- Each steel cabinet door comes in two halves, which the buyer joins. This part keeps them in line near the free edge. The two doors mirror each other; 60,000 a year.
- Datum: x = 0 at the free edge, y = 0 at the joint, z = 0 at the outer face, negative inward.
- Skins are 0.8 thick, with ribs reaching in to z = -2.3. At the joint each half has a rim back to z = -17 and a return 10.5 wide there.
- M4 threads in the returns: x = 25 and 64, y = ±6.
- M4 screws enter through the free edge at y = ±28 and ±46, z = -10, and need threads here. The inner face of that edge is x = 0.8.
- A door pull's ear, 9 wide at x = 42, comes down to y = 44.5.
- Load: about 50 N across the joint when a locked door is pulled.

The halves must be held from two directions, behind and at the edge, so the bracket reaches both. Its section is a hat, 66 wide and 108 long. The crown lies on the two returns and takes four screws from behind. The walls clear the returns by 4 mm, and the feet lie on the ribs of both skins.

Two ears turn up against the free edge and carry four M4 threads. The sheet is 1.5 mm DC01, and a 1.3 mm collar drawn at each hole gives 2.8 mm of thread, four turns.

A notch 20 wide and 13 deep clears the pull's ear. It is repeated at the other end, so the same bracket turned upside down fits the mirrored door, and one progressive die makes all 60,000. The feet's far corners are rounded at 5. Parts are tumbled and powder coated.

The crown alone crosses the joint, so it holds shear well but will flex if the door is bent there.

The model, in FreeCAD:

```python
"""Door bracket. It straddles the rims of both halves; two ears lie against the free edge."""

import math

import FreeCAD as App
import Part
from FreeCAD import Vector

T_SKIN = 0.8
T_BRACKET = 1.5
M4, CLEAR, COLLAR = 4, 5, 1.3              # thread, clearance hole, height of a drawn collar
RIB_H = 1.5
DOOR_T = 17
DOOR_RIM = 14.5
BRACKET_X, BRACKET_H = (15, 81), 54
BRACKET_SCREWS = [(x, y) for y in (-6, 6) for x in (25, 64)]
EDGE_SCREWS = (-46, -28, 28, 46)
EDGE_SCREW_Z = -10
PULL_X = 42
X, Y, Z = Vector(1, 0, 0), Vector(0, 1, 0), Vector(0, 0, 1)


def fold(line, normal, t, length):
    """A sheet that lies on the left of the line, folded at right angles; the inside radius is t."""
    runs = [(b - a).normalize() for a, b in zip(line, line[1:])]
    other = [
        p + normal.cross(a + b) * t
        for p, a, b in zip(line, [Vector(), *runs], [*runs, Vector()])
    ]
    section = []
    end = other[0]
    for side in (line, other[::-1]):
        section.append(Part.LineSegment(end, side[0]))
        end = side[0]
        for before, corner, after in zip(side, side[1:], side[2:]):
            a, b = (corner - before).normalize(), (after - corner).normalize()
            r = 2 * t if a.cross(b).dot(normal) > 0 else t
            start, stop = corner - a * r, corner + b * r
            middle = corner + (b - a) * (r * (1 - math.sqrt(0.5)))
            section.append(Part.LineSegment(end, start))
            section.append(Part.Arc(start, middle, stop))
            end = stop
        section.append(Part.LineSegment(end, side[-1]))
        end = side[-1]
    wire = Part.Wire([curve.toShape() for curve in section])
    return Part.Face(wire).extrude(normal * length)


t, foot = T_BRACKET, -T_SKIN - RIB_H
near, far = BRACKET_X
half = [(BRACKET_H, foot), (DOOR_RIM, foot), (DOOR_RIM, -DOOR_T)]
ear = BRACKET_H - DOOR_RIM - 3 * t

profile = half + [(-y, z) for y, z in half[::-1]]
bracket = fold([Vector(near, y, z) for y, z in profile], X, t, far - near)
corners = [
    edge
    for edge in bracket.Edges
    if all(
        abs(v.X - far) < 1e-6 and abs(abs(v.Y) - BRACKET_H) < 1e-6
        for v in edge.Vertexes
    )
]
bracket = bracket.makeFillet(5, corners)

ear_sheet = fold(
    [
        Vector(near, BRACKET_H, foot),
        Vector(T_SKIN, BRACKET_H, foot),
        Vector(T_SKIN, BRACKET_H, 2 - DOOR_T),
    ],
    -Y,
    t,
    ear,
)
bracket = bracket.multiFuse([ear_sheet, ear_sheet.mirror(Vector(), Y)])

pull_r = 20 / 2
pull_s = 26 / 2 - pull_r
p = [
    Vector(PULL_X + x, BRACKET_H + y, foot)
    for x, y in (
        (pull_r, pull_s),
        (0, pull_s + pull_r),
        (-pull_r, pull_s),
        (-pull_r, -pull_s),
        (0, -pull_s - pull_r),
        (pull_r, -pull_s),
    )
]
slot = Part.Wire([
    Part.Arc(p[0], p[1], p[2]).toShape(),
    Part.LineSegment(p[2], p[3]).toShape(),
    Part.Arc(p[3], p[4], p[5]).toShape(),
    Part.LineSegment(p[5], p[0]).toShape(),
])
pull = Part.Face(slot).extrude(Z * -t)
pulls = [pull, pull.mirror(Vector(), Y)]
screw_holes = [
    Part.makeCylinder(CLEAR / 2, t, Vector(x, y, -DOOR_T), -Z)
    for x, y in BRACKET_SCREWS
]
bracket = bracket.cut(pulls + screw_holes)

# M4 threads in collars drawn from the sheet.
collars = [
    Part.makeCylinder((M4 + t) / 2, COLLAR, Vector(T_SKIN + t, y, EDGE_SCREW_Z), X)
    for y in EDGE_SCREWS
]
threads = [
    Part.makeCylinder(M4 / 2, t + COLLAR, Vector(T_SKIN, y, EDGE_SCREW_Z), X)
    for y in EDGE_SCREWS
]
result = bracket.multiFuse(collars).cut(threads).removeSplitter()
Part.show(result)
```
